- Core of a friction clutch that lets a combat robot's lift slip at 750 N m. Two a year.
- Shaft: 30 mm, with two opposite keys 8 × 7 × 63.
- Datum: mid-plane of the chain sprocket, which is 8 mm thick with a 63.3 mm bore and turns freely on the hub.
- A lining 128 × 64 × 3 lies on each side of it. The hub backs one lining.
- Beyond the other come a 6 mm pressure plate, a disc spring 125 × 64 pressed to 6.2 mm at 27 kN, and an M60×2 ring nut 11 mm thick.
- The plate must turn with the hub but slide as linings wear. Its four round-nosed lugs are 9.4 mm wide, nose centres on a 61 mm circle.
- On the backing side, a screw head 9.5 mm across lies 61 mm off the axis, its face 16 mm from the datum.

All the torque and the whole spring force pass through this piece, so it is turned in one from 42CrMo4. That keeps flange, seat and thread true to each other.

The flange is 130 mm across and backs the full lining. It is 9 mm thick near the centre, but 3 mm is taken off its back towards the rim. Without that step hardly any gap would be left to the screw head behind it; with it there are 3 mm.

A 63 mm seat centres sprocket, plate and spring. Four round-bottomed flutes take the plate's lugs and start 1.5 mm before the plate, so it can follow wear. They stand at 45 degrees to the keyways, so that no flute thins the wall over a key.

The hub is 65 mm long to cover the keys. Each then carries 25 kN at about 150 MPa. The 50 mm nose beyond the thread holds an M8 set screw, clear of the nut.

CAD program (FreeCAD, mm):

```python
"""Clutch hub. The flange's back lies on z = 0 and the ring nut's end points up; the brief's datum, the sprocket's mid-plane, is at z = 16."""

import FreeCAD as App
import Part
from FreeCAD import Vector

EDGE = 0.5  # lead-in chamfer
LIFT_MID_D = 30
LIFT_KEY_W, LIFT_KEY_HUB = 8, 3.3  # DIN 6885 A: width, and depth of the hub's keyway
LIFT_SPROCKET_T = 8
CLUTCH_D = 130
CLUTCH_FLANGE_T = 9
LINING_T = 3
CLUTCH_SEAT = 63
CLUTCH_L = 65
CLUTCH_BACK, CLUTCH_STEP = 92, 3  # the flange thins toward its rim to clear the screw head behind it
PRESSURE_AT = CLUTCH_FLANGE_T + 2 * LINING_T + LIFT_SPROCKET_T
CLUTCH_THREAD, CLUTCH_PITCH, CLUTCH_SEAT_L, CLUTCH_RELIEF, CLUTCH_THREAD_TO, CLUTCH_NOSE = 60, 2, 33.5, 4, 50, 50
CLUTCH_SET_AT = 58
FLUTE_D, FLUTES = 10, (61, 4, 45)  # the pressure plate's lugs slide in these: circle, count, first angle
ORIGIN, Z = Vector(0, 0, 0), Vector(0, 0, 1)


def half_section(*corners):
    """A face to revolve about z, through corners (diameter, z) or (diameter, z, chamfer)."""
    points, flat = [], [Vector(c[0] / 2, 0, c[1]) for c in corners]
    for k, corner in enumerate(corners):
        here, neighbours = flat[k], (flat[k - 1], flat[(k + 1) % len(flat)])
        points += [here + (other - here).normalize() * corner[2] for other in neighbours] if len(corner) > 2 else [here]
    return Part.Face(Part.makePolygon(points + points[:1]))


FLUTE_FROM = PRESSURE_AT - LINING_T / 2


def flutes(width, length):
    """Round-bottomed, and open outward."""
    x, r = FLUTES[0] / 2, width / 2
    a, b = Vector(x, r, FLUTE_FROM), Vector(x, -r, FLUTE_FROM)
    out = Vector(FLUTE_D, 0, 0)
    bottom = Part.Arc(a, Vector(x - r, 0, FLUTE_FROM), b).toShape()
    sides = Part.makePolygon([b, b + out, a + out, a])
    flute = Part.Face(Part.Wire([bottom] + sides.Edges)).extrude(Vector(0, 0, length))
    return [flute.rotated(ORIGIN, Z, FLUTES[2] + k * 360 / FLUTES[1]) for k in range(FLUTES[1])]


relief, thread_from = CLUTCH_THREAD - 1.5 * CLUTCH_PITCH, CLUTCH_SEAT_L + CLUTCH_RELIEF
hub = half_section((0, 0), (CLUTCH_BACK, 0), (CLUTCH_BACK + 2 * CLUTCH_STEP, CLUTCH_STEP), (CLUTCH_D, CLUTCH_STEP, EDGE),
                   (CLUTCH_D, CLUTCH_FLANGE_T, EDGE), (CLUTCH_SEAT, CLUTCH_FLANGE_T), (CLUTCH_SEAT, CLUTCH_SEAT_L),
                   (relief, CLUTCH_SEAT_L), (relief, thread_from), (CLUTCH_THREAD, thread_from), (CLUTCH_THREAD, CLUTCH_THREAD_TO, 1.5),
                   (CLUTCH_NOSE, CLUTCH_THREAD_TO), (CLUTCH_NOSE, CLUTCH_L, 1), (0, CLUTCH_L)).revolve(ORIGIN, Z, 360)
hub = hub.rotated(ORIGIN, Z, FLUTES[2])  # the seam falls in a flute

# bore, chamfered at both ends
bore = half_section((0, 0), (LIFT_MID_D + 2, 0), (LIFT_MID_D, 1), (LIFT_MID_D, CLUTCH_L - EDGE),
                    (LIFT_MID_D + 2 * EDGE, CLUTCH_L), (0, CLUTCH_L)).revolve(ORIGIN, Z, 360)
hub = hub.cut(bore)

# two opposite keyways
key_reach = LIFT_MID_D / 2 + LIFT_KEY_HUB
hub = hub.cut(Part.makeBox(2 * key_reach, LIFT_KEY_W, CLUTCH_L, Vector(-key_reach, -LIFT_KEY_W / 2, 0)))

for flute in flutes(FLUTE_D, CLUTCH_L):
    hub = hub.cut(flute)

hub = hub.cut(Part.makeCylinder(8 / 2, CLUTCH_NOSE, Vector(0, 0, CLUTCH_SET_AT), Vector(0, 1, 0)))  # M8

result = hub
Part.show(result)
```
